A survey drone carries two 2.52 kg battery packs in its nose. This cross-frame closes the front of the battery bay. Heights are above the ground line, widths from the centreline.

- Bonds into a 1 mm plastic shell, about 83 mm half width inside at height 208, belly inside at about 128. A seam strip 26 mm wide lies on the belly.
- Takes the tenons of two battery rails: 3 mm wide, 14 mm high, at 26 mm each side, height 144.
- Rear face carries a battery socket block 94 mm wide, heights 201 to 215.
- Front face carries an airspeed sensor 24 mm wide, heights 178 to 202, on the centreline.
- Cooling air from four 10 mm inlets, and one thin cable, must pass through.
- Battery leads cross above height 230.
- Packs push forward with 150 N at 3 g.
- Dry use. 120 a year.

The frame is a flat profile with slots, so I laser-cut it from 3 mm plywood, which bonds well and needs no tool. The outline follows the shell less a glue line. The bottom is cut flat to clear the seam strip.

The top stops at 215, level with the socket block, which leaves the space above to the battery leads.

Three windows let air and cable through: two of 38 x 36 mm at 44 mm each side, and one of 30 x 32 mm below the sensor. Together they open about 3,200 mm², ten times the inlets' 314 mm². They end at height 196, so the socket block has solid wood behind it, and the sensor sits on the web between them.

The rail slots are 3.2 x 14.2 mm, with nearly 10 mm of wood to the middle window and 9 mm of height below the outer ones. The 150 N spreads over more than 200 mm of bonded edge, under 0.3 MPa.

CAD program (CadQuery, mm):

```python
"""Nose frame, drawn flat: the sketch's x is the width from the centreline, its y the height above the ground line.

In the functions for the shell, y is the place along the fuselage, counted aft, and z the height.
"""

import math
import cadquery as cq


def sin(degrees):
    return math.sin(math.radians(degrees))


def cos(degrees):
    return math.cos(math.radians(degrees))


GLUE = 0.06
PLY = 3
POD_ROWS = [
    (-476, 8, 202, 218, 210, 2, 2),
    (-468, 26, 184, 236, 210, 2, 2),
    (-450, 49, 161, 255, 210, 2.1, 2.1),
    (-413, 73, 137, 276, 209, 2.2, 2.3),
    (-366, 90, 122, 289, 208, 2.3, 2.6),
    (-300, 101, 112, 298, 208, 2.5, 2.9),
    (-220, 106, 106, 305, 210, 2.7, 3.1),
    (-140, 107, 104, 308, 213, 3, 3.2),
    (-50, 106, 104, 307, 215, 3.4, 3.4),
    (60, 103, 104, 297, 215, 3.6, 3.4),
    (150, 97, 108, 282, 212, 3.6, 3.3),
    (230, 88, 120, 270, 210, 3.3, 3),
    (315, 74, 140, 260, 210, 2.9, 2.7),
    (415, 56, 160, 253, 212, 2.6, 2.6),
    (520, 42, 173, 251, 214, 2.6, 2.8),
    (615, 34, 183, 257, 220, 2.8, 3.2),
    (700, 32, 198, 268, 233, 3.2, 3.4),
    (770, 31, 214, 276, 245, 3.5, 3.5),
    (796, 31, 215, 277, 246, 3.5, 3.5),
]
CROWN = 0.18  # rounds the shell's roof and belly, so that its two halves come off the moulds they are formed on
POD_WALL = 1.0
SEAM_LAP, JOINING_T = 13, 0.7
LEDGE_TOP = POD_WALL + 0.1
FRAME_YS = (-384, -120, 143, 330, 520)
RAIL_X = 26
NOSE_FRAME_TOP = 215
TENON = 14
RAIL_TENON_ZS = (144, 200, 232)


def pod_rows(count=48):
    """The fuselage's rows at even steps, on curves that pass through POD_ROWS without overshoot."""
    steps = [math.hypot(b[0] - a[0], 3 * (b[1] - a[1])) for a, b in zip(POD_ROWS, POD_ROWS[1:])]
    rates = [[(v - u) / h for u, v in zip(a, b)] for a, b, h in zip(POD_ROWS, POD_ROWS[1:], steps)]
    slopes = [rates[0], *([2 * p * q / (p + q) if p * q > 0 else 0 for p, q in zip(a, b)] for a, b in zip(rates, rates[1:])), rates[-1]]
    run, rows = [0], []
    for step in steps:
        run.append(run[-1] + step)
    for i in range(count):
        s = i * run[-1] / (count - 1)
        k = min(sum(r <= s for r in run), len(steps)) - 1
        t, h = (s - run[k]) / steps[k], steps[k]
        rows.append([(1 + 2 * t) * (1 - t) ** 2 * a + t * (1 - t) ** 2 * h * p + t * t * (3 - 2 * t) * b + t * t * (t - 1) * h * q
                     for a, b, p, q in zip(POD_ROWS[k], POD_ROWS[k + 1], slopes[k], slopes[k + 1])])
    return rows


SKIN_ROWS = pod_rows(1500)


def row_at(rows, at):
    """The row between two rows of a table, by its first column."""
    k = min(max(sum(r[0] <= at for r in rows), 1), len(rows) - 1)
    a, b = rows[k - 1], rows[k]
    return [u + (v - u) * (at - a[0]) / (b[0] - a[0]) for u, v in zip(a, b)]


def pod_point(y, angle, inset=0.0):
    """A point of the fuselage's skin, angle degrees round from the roof toward +x, and inset below the surface."""
    def skin(y, angle):
        _, half, belly, roof, mid, above, below = row_at(SKIN_ROWS, y)
        high, n = (roof - mid, above) if cos(angle) > 0 else (mid - belly, below)
        r = (abs(sin(angle)) ** n + abs(cos(angle)) ** n) ** (-1 / n)
        across = r * sin(angle)
        return cq.Vector(half * across, y, mid + high * r * cos(angle) * (1 - CROWN * across ** 2 * (1 - across ** 2) ** 4))
    if not inset:
        return skin(y, angle)
    normal = (skin(y, angle + 0.1) - skin(y, angle - 0.1)).cross(skin(y + 0.1, angle) - skin(y - 0.1, angle)).normalized()
    return skin(y, angle) - cq.Vector(normal.x, 0, normal.z) * (inset / (1 - normal.y ** 2))


def pod_z(x, y, side=1, inset=0.0):
    """Height of the roof (1) or the belly (-1) over a point of the plan."""
    low, high = 0, 90
    for _ in range(24):
        angle = (low + high) / 2
        point = pod_point(y, angle if side > 0 else 180 - angle, inset)
        low, high = (angle, high) if point.x < abs(x) else (low, angle)
    return point.z


def pod_section(y, thickness=PLY, inset=POD_WALL + GLUE):
    """The outline (x, z) of a frame that fits the pod at y."""
    middle = row_at(pod_rows(), y)[4]
    points = [min((pod_point(y + k * thickness / 2, angle, inset) for k in (-1, 1)), key=lambda p: math.hypot(p.x, p.z - middle)) for angle in range(360, 0, -10)]
    return cq.Workplane("XY").spline([(p.x, p.z) for p in points], periodic=True, makeWire=True)


y = FRAME_YS[0]
top = NOSE_FRAME_TOP
windows = [(x, 178, 38, 36, 14) for x in (-44, 44)] + [(0, 159, 30, 32, 12)]
tenons = [(RAIL_X, RAIL_TENON_ZS[0])]
floor = max(pod_z(SEAM_LAP, y + k * PLY / 2, -1, LEDGE_TOP + JOINING_T + 0.2) for k in (-1, 1))

result = (
    pod_section(y)
    .extrude(PLY / 2, both=True)
    .cut(cq.Workplane("XY").box(300, 200, 2 * PLY).translate((0, top + 100, 0)))
    .cut(cq.Workplane("XY").box(300, 10, 2 * PLY).translate((0, floor - 5, 0)))
)
for x, z in tenons:
    result = result.cut(
        cq.Workplane("XY").pushPoints([(x, z), (-x, z)]).box(PLY + 0.2, TENON + 0.2, 2 * PLY)
    )
for x, z, width, height, radius in windows:
    result = result.cut(
        cq.Workplane("XY").box(width, height, 2 * PLY).edges("|Z").fillet(radius).translate((x, z, 0))
    )
```
